Two solar panels stand out to the sides of our toy rover, one on each half of a wing. Please design one half that also serves, turned round, as the other; 40,000 a year.

Datum: the deck's top on the centre line, x outwards, y up. The deck is 2.5 mm thick, ends at x 30.5 and has crosswise openings of 6.1 × 2.6 mm at x 7.8 and 22.7. The panel's pad has its underside at y 36 and an opening of 10.1 × 2.6 mm at x 51. A brace, 2.5 mm thick and 16 mm high, crosses at x 15.25. It is notched from its top down to y 8 and must be held down by the wing. The other half starts at the centre line.

A thumb presses the panel's outer edge, at x 71, with 10 N. Screws of 2 × 6 mm can enter from below the deck and above the pad.

A level bar on the deck and an arm rising at 54.5° take the load from the pad to the screws by a short route. The arm is 12.9 mm wide across its length. Ten newtons at the panel's edge act 35.2 mm outside the middle of the arm's root section, so the stress is 352 / (2.5 × 12.9² / 6) = 5.1 MPa. Plywood of 2.5 mm is ample, and the laser cuts it without a tool. Because each half is flat and plain, one shape serves both sides.

The bar is 16 mm high, like the brace. A notch 2.6 mm wide and 8 mm high, open at the bottom, drops over the brace and traps it on the deck. The inner end stops 0.1 mm short of the centre line, so the halves never fight over their places.

Two tenons go down into the deck and one up into the pad, each slit for its screw. The heel is rounded to 7 mm where it overhangs the deck's edge.

The part in FreeCAD (millimetres):

```python
"""Wing. One half: x runs out from the centre line, y up from the deck."""

import math
import FreeCAD as App
import Part
from FreeCAD import Vector

ply = 2.5  # set to the measured thickness of each batch; the mortises follow it
mortise_play = 0.1
butt_gap = 0.2  # between plates that different mortises locate
tenon_h, tenon_lead = 2.2, 0.4  # the tenon ends below the surface, so that the screw head bears on the mortised plate
slit_w, slit_reach = 1.4, 4.5
wing_foot_l, wing_bar_h, wing_h, wing_angle = 34.9, 16, 36, 54.5
wing_arm_w, wing_heel_r, wing_tip_land = 15.8, 7, 0.8
wing_screw_xs, wing_tenon, wing_tip_tenon = (7.8, 22.7), 6, 10
brace_x = sum(wing_screw_xs) / 2
pad_x = 51


def tan(angle):
    return math.tan(math.radians(angle))


def plate(*points):
    """A plate of the ply's thickness with that outline."""
    corners = [Vector(x, y, 0) for x, y in points]
    return Part.Face(Part.makePolygon(corners + corners[:1])).extrude(Vector(0, 0, ply))


def corner_at(solid, x, y):
    return min(solid.Edges, key=lambda e: e.CenterOfMass.distanceToPoint(Vector(x, y, ply / 2)))


def tenons(solid, length, *places):
    """Adds tenons to the solid, each along +y of its place, with the slit for its screw."""
    tenon = plate(
        (-length / 2, 0),
        (length / 2, 0),
        (length / 2, tenon_h - tenon_lead),
        (length / 2 - tenon_lead, tenon_h),
        (-length / 2 + tenon_lead, tenon_h),
        (-length / 2, tenon_h - tenon_lead),
    )
    slit = Part.makeBox(slit_w, slit_reach + tenon_h, ply, Vector(-slit_w / 2, -slit_reach, 0))
    for place in places:
        solid = solid.fuse(tenon.transformed(place.toMatrix())).removeSplitter()
        solid = solid.cut(slit.transformed(place.toMatrix()))
    return solid


def wing_edge_x(height):
    """The wing arm's inner edge at that height over the deck."""
    return wing_foot_l - wing_arm_w + height / tan(wing_angle)


knee = wing_h - wing_tip_land
tip_x = wing_edge_x(knee) + wing_arm_w
wing = plate(
    (butt_gap / 2, 0),
    (wing_foot_l, 0),
    (tip_x, knee),
    (tip_x, wing_h),
    (wing_edge_x(wing_h), wing_h),
    (wing_edge_x(wing_bar_h), wing_bar_h),
    (butt_gap / 2, wing_bar_h),
)
wing = wing.makeFillet(wing_heel_r, [corner_at(wing, wing_foot_l, 0)])
down = App.Rotation(Vector(0, 0, 1), 180)
wing = tenons(wing, wing_tenon, *[App.Placement(Vector(x, 0, 0), down) for x in wing_screw_xs])
wing = tenons(wing, wing_tip_tenon, App.Placement(Vector(pad_x, wing_h, 0), App.Rotation()))
# Half lap that holds the brace down on the deck
lap_w = ply + mortise_play
wing = wing.cut(Part.makeBox(lap_w, wing_bar_h / 2, ply, Vector(brace_x - lap_w / 2, 0, 0)))

result = wing
Part.show(result)
```
